Children's toys must keep their battery behind a cover that needs a tool, and this one shuts the sloping tail hatch of a quadcopter, 100,000 a year. From the hinge axis, y to the rear and z up, two hooks 15.2 to 17.8 mm from the centreline take pivots, with 2.2 mm of room for each, and are open to the rear until the bay's roof, fitted after the door, shuts them; the body's underside climbs from (2, 1.9) to (18, 11.6), then runs level to y = 25, with a hatch 26.2 mm wide in the slope. An M2 screw with a 4 mm head and a 4 mm retaining clip must stay in the cover; it enters a thread at y = 20.5, and the clip lies at z = 11.6. The cell's rear face, 25 mm wide from z = 3.5 to 9.5, stands at y = 3, with its leads within 8 mm of the centreline, and is pushed rearward by foam with about 2 N.

The door follows the tail as a 1 mm plate, 30 mm wide, with one bend; the bend stiffens it across its width only. Between hinge and screw the flat section carries the cell's push: 2 N at most 7 mm above the hinge is 14 N mm, or about 3 MPa in 30 x 1 mm, and ABS bears some 40 MPa. It is injection moulded in ABS.

A 3 mm knuckle runs along the hinge edge, and 2 mm pins stand out of its ends to 17.5 mm, with 0.1 mm of play round them. Moulded pins save a wire and its fitting. The mould parts through their middle, so they need no side core.

Two posts inside stand within 0.1 mm of the cell and hold it against its foam. They stand near the cell's edges, clear of its leads.

At the screw the plate thickens to 1.4 mm over a 5.4 mm pad, wider than the head. The 2.2 mm hole passes the thread but not the 4 mm clip, so the undone screw stays with the door.

The part in build123d (millimetres):

```python
"""Battery door. Hinged on two moulded pins at the belly's rear edge and screwed shut. Here the hinge axis lies at y = 38, z = 76.4."""

import math
from build123d import *

DRAFT = 1.0  # degrees, on the posts and the screw's pad
BELLY = 78.3
TAIL = 63
RAMP_FOOT, RAMP_HEAD, RAMP_TOP = 40, 56, 88  # the tail's sloping underside
LEAD_IN = 0.3
CELL_W = 25
CELL_REAR = 41
CELL_FOOT = 79.9
BAY = CELL_W / 2 + 0.6
DOOR_WIDTH = 30
DOOR_THICK = 1
DOOR_SCREW_Y = 58.5
DOOR_SCREW_D = 2
DOOR_SEAT = 1.4
DOOR_PAD_D = 5.4
HINGE_Y = 38
HINGE_Z = 76.4
KNUCKLE_D = 3
PIN_D = 2
HOOK_OUT = 17.8


def tan(degrees):
    return math.tan(math.radians(degrees))


def post(x, y, root, tip, d, draft=DRAFT):
    """A round boss or pin along z, d across at its tip and drafted toward its root."""
    wide = d / 2 + abs(tip - root) * tan(draft)
    plane = Plane((x, y, root), z_dir=(0, 0, tip - root))
    return Solid.make_cone(wide, d / 2, abs(tip - root), plane) if draft else Solid.make_cylinder(d / 2, abs(tip - root), plane)


def rib(x0, x1, y0, y1, root, tip, draft=DRAFT):
    """A rib, pad or window along z, of these sizes at its tip and drafted toward its root."""
    grow = abs(tip - root) * tan(draft)
    (x0, x1), (y0, y1) = sorted((x0, x1)), sorted((y0, y1))
    with BuildPart() as block:
        with BuildSketch(Plane.XY.offset(root)):
            with Locations(((x0 + x1) / 2, (y0 + y1) / 2)):
                Rectangle(x1 - x0 + 2 * grow, y1 - y0 + 2 * grow)
        extrude(amount=tip - root, taper=draft)
    return block.solid()


def slab(points, plane, half):
    """A profile on that plane, run out to both sides."""
    with BuildPart() as prism:
        with BuildSketch(plane):
            Polygon(*points, align=None)
        extrude(amount=half, both=True)
    return prism.solid()


RAMP_ANGLE = math.degrees(math.atan2(RAMP_TOP - BELLY, RAMP_HEAD - RAMP_FOOT))


def door_line(offset):
    """The door's profile in y and z, that far under the tail."""
    shift = offset * tan(RAMP_ANGLE / 2)
    head = (RAMP_HEAD + shift, RAMP_TOP - offset)
    return [(HINGE_Y + shift, head[1] - (RAMP_HEAD - HINGE_Y) * tan(RAMP_ANGLE)), head, (TAIL - 0.7, head[1])]


with BuildPart() as door:
    add(slab(door_line(0) + door_line(DOOR_THICK)[::-1], Plane.YZ, DOOR_WIDTH / 2))
    fillet(door.edges().filter_by(Axis.Z).group_by(Axis.Y)[-1], 2)
    with Locations(Location((0, HINGE_Y, HINGE_Z), (0, 90, 0))):
        Cylinder(KNUCKLE_D / 2, DOOR_WIDTH)
        Cylinder(PIN_D / 2, 2 * (HOOK_OUT - 0.3))
    chamfer(door.faces().sort_by(Axis.X)[0].edges() + door.faces().sort_by(Axis.X)[-1].edges(), LEAD_IN)
    root = BELLY + (CELL_REAR + 0.8 - RAMP_FOOT) * tan(RAMP_ANGLE) - 0.6
    add([rib(x * (BAY - 3.8), x * (BAY - 0.8), CELL_REAR + 0.06, CELL_REAR + 1.6, root, CELL_FOOT + 3.5) for x in (1, -1)])  # hold the cell against its pads
    add(post(0, DOOR_SCREW_Y, RAMP_TOP - DOOR_THICK / 2, RAMP_TOP - DOOR_SEAT, DOOR_PAD_D))
    with Locations((0, DOOR_SCREW_Y, RAMP_TOP)):
        Hole(DOOR_SCREW_D / 2 + 0.1)

result = door.part
```
